Design the long side of the frame for a HEPA panel of 1170 x 570 x 69 mm. The frame must stay flat outside and undrilled.

Distances run inward from the panel's outer edge. The pleated pack starts at 24 mm and is held by 6 mm of cast resin along its edge. A foam gasket lies on the upper face from 5 to 17 mm and must be pressed evenly. The underside rests on a ceiling bar's soft gasket over the first 15 mm. Three clamps, one in the middle and one 480 mm to each side, hook 10.7 mm under the frame; each is 30 wide and pulls up with 137 N. At the corners the frame's short sides meet this part at 90°, joined by angle keys 2 mm thick with 30 mm legs.

The underside faces the cleanroom, so nothing may shed, rust or flake, and it is wiped with alcohol. We need 3,000 a year.

One constant section can hold the resin, take the keys and stay flat outside, so this is an extrusion in 6063, mitred at 45° and anodised. The anodised skin is part of the metal and does not flake.

The section is 26 x 69 mm with walls of 1.4 mm throughout. Its outer part is a closed box 18 mm wide, with grooves of 2.3 mm for the keys. Inside that is an open trough 8 mm deep: 6 mm for the resin, and 2 mm of lip that covers the pack's edge.

A clamp presses on the box's floor, which spans 15.2 mm. Taken as a simple strip 30 mm wide, it sees 137 x 3.95 x 11.25 / 15.2 = 400 Nmm, or about 41 MPa, against a yield of about 170.

The 69 mm height makes the side stiff between clamps. At 0.35 N/mm over 480 mm it bends about 0.02 mm, so the gasket is pressed evenly.

The part in build123d (millimetres):

```python
"""Filter side."""

from build123d import *

FILTER_L = 1170
FILTER_H = 69
PROFILE_W, PROFILE_RIM, PROFILE_WALL = 18, 26, 1.4
KEY_T = 2
KEY_PLAY = 0.3
TROUGH_H = FILTER_H - 2 * PROFILE_WALL


def filter_section():
    """Hollow profile with grooves for the keys and a trough for the potting; x runs inward from its outside."""
    wall, rib = PROFILE_WALL, PROFILE_WALL + KEY_T + KEY_PLAY
    with BuildSketch() as section:
        Rectangle(PROFILE_RIM, FILTER_H, align=Align.MIN)
        with Locations((wall, wall), (PROFILE_W, wall)):
            Rectangle(PROFILE_W - 2 * wall, TROUGH_H, align=Align.MIN, mode=Mode.SUBTRACT)
        with Locations((rib, wall), (rib, FILTER_H - wall - KEY_T)):
            Rectangle(wall, KEY_T, align=Align.MIN)
    return section.sketch


length = FILTER_L

half, rim = length / 2, PROFILE_RIM
with BuildPart() as side:
    with BuildSketch(Plane.YZ):
        add(filter_section())
    extrude(amount=half, both=True)
    with BuildSketch():
        Polygon((-half, 0), (half, 0), (half - rim, rim), (rim - half, rim), align=None)
    extrude(amount=FILTER_H, mode=Mode.INTERSECT)

result = side.part
```
